- Carries and drives one side of an 8.7 kg pool robot on tiles, liner and wet walls. It also turns the rear wheel.
- Front wheel: 42 cogs, tips at 61 mm radius, roots at 56.8 mm.
- Rear wheel: 24 cogs, tips at 34 mm, roots at 29.8 mm, with its axle 318.1 mm from the front one.
- Both wheels are 39 mm wide. Their cogs narrow from 3.2 to 2 mm.
- The fitted outside must lie 6 mm beyond the cog tips, which sets the hull's height.
- Sideways room: 4.8 mm inboard of the wheels and 4 mm outboard.
- Axles are fixed, and nothing on the assembly line can be adjusted.
- Peak wheel torque is 4.5 N m, a pull of about 72 N.
- Chlorinated water with sand.
- 80,000 a year.

With fixed axles the belt has to supply its own tension. I mould it as an endless loop for axles 5 mm closer together, so fitting stretches it by about 1%. The estimated pull is 14 N, to be checked.

EPDM of 80 Shore A stands up to chlorine and still stretches over the wheels. The band is 45 x 3.5 mm, and the 72 N peak gives 72 / 157 = 0.46 MPa.

Inside, 100 ribs, 4 mm high, engage the cogs, so the drive doesn't rely on wet friction. Whether they jump at peak torque must be tested. Between the ribs, small ridges alternate from one edge to the other. They leave 39.8 mm for the 39 mm wheels and stop the belt wandering. Alternating them lets each half of the compression mould form every second pocket.

Outside, 56 lugs, 2.5 mm high, complete the 6 mm thickness and give grip.

CAD program (FreeCAD, mm):

```python
"""Track. 80 Shore A."""

import FreeCAD as App
import Part
from FreeCAD import Vector
from math import asin, cos, degrees, hypot, pi, radians, sin

LENGTH = 424
FRONT_R, REAR_R = 67, 40
WHEELBASE = LENGTH - FRONT_R - REAR_R
SPAN = hypot(WHEELBASE, FRONT_R - REAR_R)
RAKE = degrees(asin((FRONT_R - REAR_R) / SPAN))
TRACK_W = 45
BAND = 3.5
LUGS, LUG_H, LUG_FOOT, LUG_TOP = 56, 2.5, 11, 8
RIBS, RIB_H, RIB_W, RIDGE_W = 100, 4, 2.8, 2.6  # inside the track
TRACK_SHORT = 2.5  # the track is moulded this much short at each end: fitted, it is stretched by a hundredth and pulls with 14 N


def tapered(outline, levels):
    """A solid through outline(inset) at each (z, inset)."""
    wires = [outline(inset).translated(Vector(0, 0, z)).OuterWire for z, inset in levels]
    return Part.makeLoft(wires, True, True)


def polygon(corners):
    """A face through (u, v)."""
    points = [Vector(u, v, 0) for u, v in corners]
    return Part.Face(Part.makePolygon(points + points[:1]))


def loop(r_front, r_rear, short=0):
    """The outline round both axles; x points forward from the front axle. short draws both ends in between the same two runs."""
    slant = asin((r_front - r_rear) / SPAN)
    u, v = -sin(slant), cos(slant)
    r_front, r_rear, front, rear = r_front + u * short, r_rear - u * short, -short, short - SPAN
    nose_start = Vector(front + u * r_front, -v * r_front, 0)
    nose_end = Vector(front + u * r_front, v * r_front, 0)
    tail_start = Vector(rear + u * r_rear, v * r_rear, 0)
    tail_end = Vector(rear + u * r_rear, -v * r_rear, 0)
    edges = [
        Part.Arc(nose_start, Vector(front + r_front, 0, 0), nose_end).toShape(),
        Part.LineSegment(nose_end, tail_start).toShape(),
        Part.Arc(tail_start, Vector(rear - r_rear, 0, 0), tail_end).toShape(),
        Part.LineSegment(tail_end, nose_start).toShape(),
    ]
    return Part.Face(Part.Wire(edges))


def belt(inset):
    """The outline of the track as it is moulded."""
    return loop(FRONT_R - inset, REAR_R - inset, TRACK_SHORT)


def along_track(count):
    """Evenly spaced places on the middle of the track's band; x points outward."""
    inset, slant = LUG_H + BAND / 2, pi / 2 + radians(RAKE)
    span, less = SPAN - 2 * TRACK_SHORT, TRACK_SHORT * sin(radians(RAKE))
    r1, r2, straight = FRONT_R - inset - less, REAR_R - inset + less, span * cos(radians(RAKE))
    half = r1 * slant + straight + r2 * (pi - slant)
    places = []
    for k in range(count):
        s = 2 * half * k / count
        way, s = (1, s) if s <= half else (-1, 2 * half - s)
        run = min(max(s - r1 * slant, 0), straight) / straight
        turn = min(s / r1, slant) + max(s - r1 * slant - straight, 0) / r2
        r = r1 + (r2 - r1) * run
        position = Vector(r * cos(turn) - TRACK_SHORT - span * run, way * r * sin(turn), 0)
        places.append(App.Placement(position, App.Rotation(Vector(0, 0, 1), way * degrees(turn))))
    return places


BAND_IN = LUG_H + BAND


def track_pockets():
    """The rooms between the track's ribs: those that open inward, and those that open outward. What is left of each is a side ridge."""
    tooth = polygon([(0, -RIB_W / 2 - 0.3), (0, RIB_W / 2 + 0.3), (-BAND / 2 - RIB_H - 1, RIB_W / 2 - 0.5), (-BAND / 2 - RIB_H - 1, -RIB_W / 2 + 0.5)])
    teeth = [tooth.transformed(place.toMatrix()) for place in along_track(RIBS)]
    gaps = belt(BAND_IN).cut(belt(BAND_IN + RIB_H)).cut(teeth)
    faces = [(face.CenterOfMass, face) for face in gaps.Faces]
    ordered = [min(faces, key=lambda f: (f[0] - place.Base).Length)[1] for place in along_track(2 * RIBS)[1::2]]
    return [[face.translated(Vector(0, 0, z)).extrude(Vector(0, 0, TRACK_W - RIDGE_W)) for face in ordered[k::2]] for k, z in enumerate((0, RIDGE_W))]


lug = polygon([(BAND / 2 - 0.8, -LUG_FOOT / 2 - 0.3), (BAND / 2 + LUG_H + 0.5, -LUG_TOP / 2), (BAND / 2 + LUG_H + 0.5, LUG_TOP / 2), (BAND / 2 - 0.8, LUG_FOOT / 2 + 0.3)])
lug = lug.extrude(Vector(0, 0, TRACK_W))
inward, outward_pockets = track_pockets()
track = belt(LUG_H).extrude(Vector(0, 0, TRACK_W))
track = track.multiFuse([lug.transformed(place.toMatrix()) for place in along_track(LUGS)]).removeSplitter()
track = track.cut(belt(BAND_IN + RIB_H).extrude(Vector(0, 0, TRACK_W)))
track = track.common(tapered(belt, [(0, LUG_H - 0.4), (LUG_H, 0), (TRACK_W - LUG_H, 0), (TRACK_W, LUG_H - 0.4)]))
track = track.cut(inward + outward_pockets)

result = track
Part.show(result)
```
